- The bar carries and protects the rear light of a small drone that flies inside a plastic ball and is knocked about.
- Datum: the drone's upright axis and the underside of its 3 mm frame plate; y points rearward.
- It shares two M2 clip screws at x ±58.0, y 62.9 mm. There a 1.3 mm clip tab lies between plate and bar.
- The plate has two 2 mm holes at x ±53.6, y 57.4 for locating it.
- Below, a ball strut runs sideways at y 81.6, its centre 34.4 mm under the datum, 6.0 x 5.6 mm with its tape. Its flat front face, 2.6 mm from that centre, is tilted to look 32° upward. The bar must rest on the strut and set the frame's height during assembly, while a gripper holds the plate.
- Light: a flexible strip, 4 x 91 mm, 12 lamps, fed by a 2 mm lead. It must be seen from behind.
- Propellers sweep over the bar's ends 14 mm above the datum.
- 5,000 a year; one slide at most in the mould.

Light has to come out of a part that is hit often. Milky white polycarbonate is tough and lets the lamps shine through, so no window or lens is needed.

The bar is an arc of 98.7 mm radius through both screws. Its 6.5 mm wide channel section has 1.3 mm walls and is open below. The strip sticks to the inner wall and faces rearward, and a notch near each end admits the lead. The bar's top is 6.7 mm above the plate's underside, well below the blades.

Ears 1.5 mm thick lie under the clip tabs and are clamped by the same screws. Two 2.05 mm pegs press into the plate and hold the bar until those screws go in.

A post about 32 mm long, 7.3 x 2 mm at its root, leans on the strut. A foot hollowed to a radius of 3.25 mm, ending 1.6 mm above the strut's centre, would stand 0.6 mm off the tape, and the frame would sink 1.1 mm before it touched. The post therefore runs down to 34.4 mm under the datum, and its foot is cut flat to the strut's front face, 32° from upright and 2.6 mm from the strut's centre. So steep a face can set the height but not carry the frame, whose weight must stay in the gripper.

Inside corners of the channel and the ears' roots have R0.65, so a knock finds no sharp notch there. The mould parts at the underside and needs no slide. The post is solid: nothing has to pass through it, and a window 5 mm wide would need a slide and leave only two legs of 1.1 x 2 mm, with sharp corners, close to the root where a knock bends the post most.

The part in FreeCAD (millimetres):

```python
"""Tail bar. z = 0 is its underside, 2.8 mm under the brief's datum; x and y are the brief's.

The constants that end in _Z are heights above the ball's lowest point.
"""

import math
import FreeCAD as App
import Part
from FreeCAD import Vector


def sin(degrees):
    return math.sin(math.radians(degrees))


def cos(degrees):
    return math.cos(math.radians(degrees))


def tan(degrees):
    return math.tan(math.radians(degrees))


EDGE, LINK = 42, 34.5  # a pentagon's edge; the jointed edge between two pentagons
CROWN = 2.75
SEAT_TILT = math.degrees(math.atan(2))  # between the axes of two neighbouring segments
LEG_DROP = SEAT_TILT / 2
NODE_R = EDGE / (2 * sin(36))
APOTHEM = NODE_R * cos(36)
FACE_R = (LINK + 2 * EDGE) * sin(72) - EDGE * sin(LEG_DROP)  # ball's centre to a pentagon
CENTRE_Z = FACE_R + CROWN
M2_CLEAR = 2.2
CLIP_WALL = 1.3
LOOP_IN = 0.35
CLIP_SCREW = 8.7
CLIP_SEATS = [(-90, 0), (-18, -10), (54, -10), (126, 10), (198, 10)]  # bearing from +x, and shift along the strut
CLIP_R = (FACE_R - LOOP_IN) * sin(SEAT_TILT) + APOTHEM * cos(SEAT_TILT)
CLIP_Z = CENTRE_Z - (FACE_R - LOOP_IN) * cos(SEAT_TILT) + APOTHEM * sin(SEAT_TILT)
TIPS = [App.Rotation(Vector(0, 0, 1), bearing).multVec(Vector(CLIP_R - CLIP_SCREW, shift, 0)) for bearing, shift in CLIP_SEATS]
PLATE_T = 3
PLATE_Z = CLIP_Z - PLATE_T / 2
MOTOR_XY = 37
PEG_D, PEG_AT = 2, 7  # holes for the tail bar's pegs, along the rear bars from their tips
TAIL_W, TAIL_H, TAIL_END_H, TAIL_WALL, TAIL_DRAFT = 6.5, 9.5, 7, 1.3, 1
TAIL_FILLET = TAIL_WALL / 2  # in the channel's corners, and where the beam's ends stand on the ears
TAIL_HALF_ARC = 90 - CLIP_SEATS[2][0]
TAIL_R = TIPS[2].x / sin(TAIL_HALF_ARC)
TAIL_Y = TIPS[2].y - TAIL_R * cos(TAIL_HALF_ARC)
TAIL_BODY_ARC, EAR_ARC, EAR_T = 32, 39, 1.5
TAIL_Z = PLATE_Z - CLIP_WALL - EAR_T
POST_W, POST_T, POST_ROOT_R = 7.3, 2, 2.5
POST_Y, STRUT_FACE = TAIL_Y + TAIL_R - TAIL_W / 2, 2.6  # the strut's front face with its tape, from the strut's centre
TONGUE_W, PEG_L, PEG_GRIP = 4, 2, 0.05  # a tongue on each ear carries a peg that is pressed into the plate, as a pilot until the rear clips' screws clamp it
TAIL_NOTCH, TAIL_NOTCH_ARC = (3.6, 5), 29.5

# the middle of the level strut between the two rear segments of the lower ring
POST_FOOT = Vector(0, FACE_R - LINK / 2 * sin(LEG_DROP), CENTRE_Z - NODE_R - LINK / 2 * cos(LEG_DROP))
MOTORS = [Vector(MOTOR_XY, MOTOR_XY, 0), Vector(-MOTOR_XY, MOTOR_XY, 0)]  # the rear two
PEGS = [tip + (motor - tip).normalize() * PEG_AT for tip, motor in zip(TIPS[2:4], MOTORS)]


def on_tail(arc, out=0.0):
    """A point of the tail bar's arc, so many degrees from its middle and so far outside its centre line."""
    return Vector((TAIL_R + out) * sin(arc), TAIL_Y + (TAIL_R + out) * cos(arc), 0)


def prism(points, direction):
    """A closed polygon, extruded."""
    return Part.Face(Part.makePolygon(points + points[:1])).extrude(direction)


def beyond_tail(way, arc, floor, foot_r=0):
    """The room above a floor, beyond a drafted end wall, whose foot can be rounded."""
    top = TAIL_H + 1
    beyond = prism([Vector(-floor * tan(TAIL_DRAFT), -TAIL_W, floor), Vector(2 * TAIL_W, -TAIL_W, floor),
                    Vector(2 * TAIL_W, -TAIL_W, top), Vector(-top * tan(TAIL_DRAFT), -TAIL_W, top)], Vector(0, 2 * TAIL_W, 0))
    if foot_r:
        foot = [e for e in beyond.Edges if e.CenterOfMass.z < floor + 0.01 and e.CenterOfMass.x < 0.01]
        beyond = beyond.makeFillet(foot_r, foot)
    turn = -arc if way > 0 else 180 + arc
    beyond.Placement = App.Placement(on_tail(way * arc), App.Rotation(Vector(0, 0, 1), turn))
    return beyond


def tail_beam(inset):
    """The arched beam, or with an inset the channel inside it."""
    side, x = TAIL_W / 2 - inset, on_tail(TAIL_BODY_ARC, TAIL_W).x
    end = TAIL_BODY_ARC - math.degrees(inset / TAIL_R)
    top = TAIL_H + 1
    top_side = side - top * tan(TAIL_DRAFT)
    section = Part.Face(Part.makePolygon([
        Vector(TAIL_R - side, TAIL_Y, 0), Vector(TAIL_R + side, TAIL_Y, 0),
        Vector(TAIL_R + top_side, TAIL_Y, top), Vector(TAIL_R - top_side, TAIL_Y, top),
        Vector(TAIL_R - side, TAIL_Y, 0)]))
    ring = section.revolve(Vector(0, TAIL_Y, 0), Vector(0, 0, 1), 180)

    left, right = Vector(-x, 0, TAIL_END_H - inset), Vector(x, 0, TAIL_END_H - inset)
    arch = Part.Wire([
        Part.LineSegment(left, Vector(-x, 0, 0)).toShape(),
        Part.LineSegment(Vector(-x, 0, 0), Vector(x, 0, 0)).toShape(),
        Part.LineSegment(Vector(x, 0, 0), right).toShape(),
        Part.Arc(right, Vector(0, 0, TAIL_H - inset), left).toShape()])
    beam = ring.common(Part.Face(arch).extrude(Vector(0, TAIL_R, 0))).removeSplitter()

    if inset:
        beam = beam.cut([beyond_tail(way, end, -1) for way in (1, -1)])
        return beam.makeFillet(TAIL_FILLET, [e for e in beam.Edges if e.CenterOfMass.z > EAR_T])
    long_edges = [e for e in beam.Edges if e.CenterOfMass.z > TAIL_END_H and e.Length > 2 * TAIL_W]
    beam = beam.makeFillet(TAIL_WALL, long_edges)
    return beam.cut([beyond_tail(way, TAIL_BODY_ARC, EAR_T, TAIL_FILLET) for way in (1, -1)])


def tail_post():
    """The post that leans on the strut."""
    foot = POST_FOOT.z - TAIL_Z
    slope = tan(TAIL_DRAFT / 2)
    half, foot_half = POST_W / 2, POST_W / 2 + foot * slope
    outline = [(-POST_W, EAR_T), (-POST_W, 0), (-half, 0), (-foot_half, foot),
               (foot_half, foot), (half, 0), (POST_W, 0), (POST_W, EAR_T)]
    front = prism([Vector(x, POST_Y - POST_T, z) for x, z in outline], Vector(0, 2 * POST_T, 0))
    roots = [e for e in front.Edges if abs(e.CenterOfMass.z) < 0.1 and abs(abs(e.CenterOfMass.x) - half) < 0.1]
    front = front.makeFillet(POST_ROOT_R, roots)

    # its foot is cut flat, to lean on the strut's tape
    near, far = POST_Y - POST_T / 2, POST_Y + POST_T / 2
    toe = POST_FOOT.y - STRUT_FACE / cos(LEG_DROP)
    rise = (far + foot * slope - toe) / (tan(LEG_DROP) - slope)
    outline = [(near, EAR_T), (near, 0), (near - foot * slope, foot), (toe, foot),
               (toe + rise * tan(LEG_DROP), foot + rise), (far, 0), (far, EAR_T)]
    side = prism([Vector(-2 * POST_W, y, z) for y, z in outline], Vector(4 * POST_W, 0, 0))
    return front.common(side)


def tail_ear(way):
    """The ear under a rear clip."""
    side, middle = TAIL_W / 2, (TAIL_BODY_ARC + EAR_ARC) / 2
    tip = on_tail(way * EAR_ARC) + Vector(way * cos(EAR_ARC), -sin(EAR_ARC), 0) * side
    plan = Part.Wire([
        Part.Arc(on_tail(way * TAIL_BODY_ARC, side), on_tail(way * middle, side), on_tail(way * EAR_ARC, side)).toShape(),
        Part.Arc(on_tail(way * EAR_ARC, side), tip, on_tail(way * EAR_ARC, -side)).toShape(),
        Part.Arc(on_tail(way * EAR_ARC, -side), on_tail(way * middle, -side), on_tail(way * TAIL_BODY_ARC, -side)).toShape(),
        Part.LineSegment(on_tail(way * TAIL_BODY_ARC, -side), on_tail(way * TAIL_BODY_ARC, side)).toShape()])
    return Part.Face(plan).extrude(Vector(0, 0, EAR_T))


def tail_body():
    """Beam, ears, pegs and post, before the channel, the notches and the holes."""
    parts = [tail_post(), tail_ear(1), tail_ear(-1)]
    for tip, peg in zip(TIPS[2:4], PEGS):
        tongue = Part.makeBox(PEG_AT, TONGUE_W, EAR_T, Vector(0, -TONGUE_W / 2, 0))
        tongue.Placement = App.Placement(peg, App.Rotation(Vector(1, 0, 0), tip - peg))
        # the clip's lower tab slides in under the plate, up to this boss
        boss = Part.makeCylinder(TONGUE_W / 2, EAR_T + CLIP_WALL, peg)
        pin = Part.makeCylinder((PEG_D + PEG_GRIP) / 2, CLIP_WALL + PEG_L, peg + Vector(0, 0, EAR_T))
        pin_top = EAR_T + CLIP_WALL + PEG_L
        pin = pin.makeChamfer(0.3, [e for e in pin.Edges if abs(e.CenterOfMass.z - pin_top) < 0.01])
        parts += [tongue, boss, pin]
    return tail_beam(0).fuse(parts).removeSplitter()


def tail_hollows():
    """The channel for the light strip, open below, a notch for its lead at each end, and the screw holes."""
    hollows = [tail_beam(TAIL_WALL)]
    for arc in (-TAIL_NOTCH_ARC, TAIL_NOTCH_ARC):
        outlines = []
        for z in (0, TAIL_NOTCH[1]):
            x, y = TAIL_NOTCH[0] / 2 - z * tan(3), 3 * TAIL_WALL / 2 - z * tan(3)
            outlines.append(Part.makePolygon([Vector(-x, -y, z), Vector(x, -y, z), Vector(x, y, z), Vector(-x, y, z), Vector(-x, -y, z)]))
        notch = Part.makeLoft(outlines, True, True)
        notch.Placement = App.Placement(on_tail(arc, -TAIL_W / 2), App.Rotation(Vector(0, 0, 1), -arc))
        hollows.append(notch)
    for tip in TIPS[2:4]:
        hollows.append(Part.makeCylinder(M2_CLEAR / 2, EAR_T, tip))
    return hollows


result = tail_body().cut(tail_hollows())
Part.show(result)
```
